- Keeps direct sun off the roof and upper outer side of a camera housing on a robot's tilting head.
- Housing: 90 wide, 110 high, 170 long. Datum: the middle of its top face.
- Fixing: two M3 threads, 100 mm apart along the housing. A plastic spacer, 21 x 166 x 5 mm, lies between.
- Inner side: the head's fixed wall is 50 mm from the datum, and the housing tilts past it.
- There is a housing on the left and one on the right; one part should serve both.
- Load: a visitor presses 100 N on the outer edge.
- Behind glass walls in full sun; touched by people.
- 300 a year, two on each robot.

A shield works if air can pass under it, so it should be thin sheet that touches only the spacer. I cut it from 1.5 mm aluminium and bend it once. The white powder coat reflects sunlight.

The roof is 200 mm long, 15 mm beyond the housing at each end. On the inner side it stops 44 mm from the middle, 6 mm short of the fixed wall. On the outer side a 42 mm leg hangs down, with a gap of 6.5 mm to the housing.

Turned end for end, the same part fits the other side, because its holes lie symmetrically at 50 mm each way.

Pressed at the outer edge, the roof bends about the spacer: 100 x 42 = 4,200 N mm over a section modulus of 200 x 1.5² / 6 = 75 mm³ gives 56 MPa on average, as the leg spreads the load along the edge. The sheet springs back from that. The leg's lower corners are rounded to 12 mm, and tumbling takes off the sharp edges.

The model, in build123d:

```python
"""Sun shield. z = 0 is the roof's underside, on the spacer and so 5 mm above the housing's top face; +x points away from the head."""

from build123d import *

CLEAR = {1.6: 1.8, 2: 2.4, 2.5: 2.9, 3: 3.4, 4: 4.5, 5: 5.5, 6: 6.6, 8: 9, 10: 11}  # ISO 273 medium
SIDES = (-1, 1)
POD_W = 90
SHIELD_T = 1.5
SHIELD_OUT = 53
SHIELD_H = 42
SHIELD_BEND = 5
SHIELD_L = 200
SHIELD_SCREWS = 100
SHIELD_HOLES = [Pos(0, s * SHIELD_SCREWS / 2, 0) for s in SIDES]


def holes(places, d, depth=None):
    with Locations(*places):
        Hole(d / 2, depth)


def bent(plane, line, thickness, radius):
    """The section of a bent sheet, from its middle line."""
    with BuildSketch(plane) as section:
        with BuildLine():
            FilletPolyline(*line, radius=radius + thickness / 2)
        trace(line_width=thickness)
    return section.sketch


x = SHIELD_OUT - SHIELD_T / 2
with BuildPart() as shield:
    line = [(1 - POD_W / 2, SHIELD_T / 2), (x, SHIELD_T / 2), (x, SHIELD_T - SHIELD_H)]
    extrude(bent(Plane.XZ, line, SHIELD_T, SHIELD_BEND), SHIELD_L / 2, both=True)
    fillet(shield.edges().filter_by(Axis.X).group_by(Axis.Z)[0], 12)
    fillet(shield.edges().filter_by(Axis.Z).group_by(Axis.X)[0], 5)
    holes(SHIELD_HOLES, CLEAR[3])

result = shield.part
```
